Glass modules enter a guarded cell through a long low slot. Your part is the slot's lower lip. It also ties together the two clear panes below it.

Heights are from the floor, lengths from the middle of the 3,460 mm wall.
- Modules pass with their underside at 950; the lip's top should be at 947. The slot's upper edge is at 967, which makes it 20 mm high.
- A driven belt turns 72 mm inside the wall's face. ISO 13857 asks 120 mm from the slot's mouth to it, as long as the slot is no higher than 20 mm; above that it asks 850 mm.
- The panes are 5 mm thick, lie on the wall's face and end at 920 between ±1,294; beyond that they rise and close the slot's ends. They have holes for M6 at ±20 and ±845, height 905, with screws from inside.
- Corner legs have M6 threads at ±1,690, height 905. Those screws come from outside, through lip and pane.

It carries only its own weight. 30 a year, indoors.

The lip needs a level face that reaches outward and an upright one that laps the panes, which is an angle. I saw it from 60 x 60 x 5 extruded 6063, 3,458 mm long, and only drill it.

The belt already lies 72 mm inside, so the lip must reach at least 48 mm out. Lying on a 5 mm pane, a 60 mm leg ends 65 mm out, 137 mm from the belt. The upright leg drops from 947 to 887 and overlaps the panes by 33 mm.

Held at its ends alone, the angle would sag about 3 mm. That moves it away from the glass, but opens the slot to 23 mm, for which 137 mm to the belt is far too little. So the panes must hold it up: before the screws are tightened, the lip is raised until the slot gauges no more than 20 mm along its whole length.

Holes lie 42 mm below the top. The four inner ones are tapped M6, so the panes screw on from inside without nuts. The end holes are 7.5 mm, for play against the welded legs.

The part in build123d (millimetres):

```python
"""Infeed sill, drawn upside down: z = 0 is the lip's top and z runs down from it; y = 0 lies on the panes and y runs outward."""

from build123d import *

Y = Vector(0, 1, 0)
BOTH = (-1, 1)
FRONT = -1580
REAR = 1880
TUBE = 80
SPAN_Y = REAR - FRONT - 2 * TUBE
PASS_Z = (947, 967)
SILL = 60
SILL_T = 5
LEG_ROWS, PANE_X = (190, 590, 905), (20, (SPAN_Y + TUBE) / 4, (SPAN_Y + TUBE) / 2)


def boss(d, points, way, length, mode=Mode.ADD):
    with Locations(*(Plane(p, z_dir=way).location for p in points)):
        Cylinder(d / 2, length, align=(Align.CENTER, Align.CENTER, Align.MIN), mode=mode)


def drilled(d, points, way, depth):
    boss(d, points, way, depth, Mode.SUBTRACT)


def on_y(y, points):
    return [(x, y, z) for x, z in points]


def pair(half, v=0):
    return [(s * half, v) for s in BOTH]


def outline(plane, corners):
    """A plate's outline; a corner's third number is its radius."""
    with BuildSketch() as plate:
        with BuildLine():
            Polyline(*(c[:2] for c in corners), close=True)
        make_face()
        for u, v, r in (c for c in corners if len(c) == 3):
            fillet(plate.vertices().sort_by_distance((u, v, 0))[0], r)
    return plane * plate.sketch


def sill_section():
    return outline(Plane.YZ, [(0, 0), (SILL, 0), (SILL, SILL_T), (SILL_T, SILL_T), (SILL_T, SILL), (0, SILL)])


drop = PASS_Z[0] - LEG_ROWS[2]
with BuildPart() as sill:
    extrude(sill_section(), (REAR - FRONT) / 2 - 1, both=True)
    drilled(6, on_y(0, pair(PANE_X[0], drop) + pair(PANE_X[1], drop)), Y, SILL_T)
    drilled(7.5, on_y(0, pair(PANE_X[2], drop)), Y, SILL_T)

result = sill.part
```
